On a robot's lifting joint an actuator's eye sits on a 12 mm pin beside a side plate. Something must keep the eye in line with its actuator, so that it can't wander along the pin toward the plate.

From the boom's centreline, the plate's outer face is at 33 mm and the eye's near side at 42 mm. The eye is the cross-drilled end of a 20 mm round rod, so only the crest of that side reaches 42 mm. The pin measures 11.96 mm. The eye turns by about 80° against the plate in each full lift, slowly. The actuator pushes square to the pin, so side forces are small.

The joint is open to rain, grit and the hose, and nobody will service this item. Three go on each robot, which makes 300 a year.

All it does is fill a 9 mm gap round a pin, without binding. I make it a plain sleeve, 8.8 mm long, so 0.2 mm of play remains and the eye turns freely.

The bore is 12.1 mm, an easy slide over the 11.96 mm pin. The outside is 18 mm, which leaves a flat ring 2.35 mm wide between the chamfers for the eye to run against. The round eye touches it along two lines of that length, one on each side of the pin; with small side forces that is plenty.

The ends rub in grit and water, where a coating would wear through, so I use bare stainless 303. It is turned and parted off from bar in one clamping. Chamfers of 0.3 mm on all four edges remove burrs that would score the plate or the eye.

The model, in CadQuery:

```python
"""Crank spacer. z runs along the pin, from 0 at the plate's outer face, 33 mm from the boom's centreline, toward the eye."""

import cadquery as cq

BOOM = 50
CHEEK_T = 8
PIN_D = 12
CHEEK_OUT = BOOM / 2 + CHEEK_T
ACTUATOR_Y = 52
ROD_D = 20

bore = PIN_D + 0.1
outside = 18
length = ACTUATOR_Y - ROD_D / 2 - CHEEK_OUT - 0.2

result = (
    cq.Workplane("XY")
    .circle(outside / 2)
    .circle(bore / 2)
    .extrude(length)
    .faces("|Z")
    .edges()
    .chamfer(0.3)
)
```
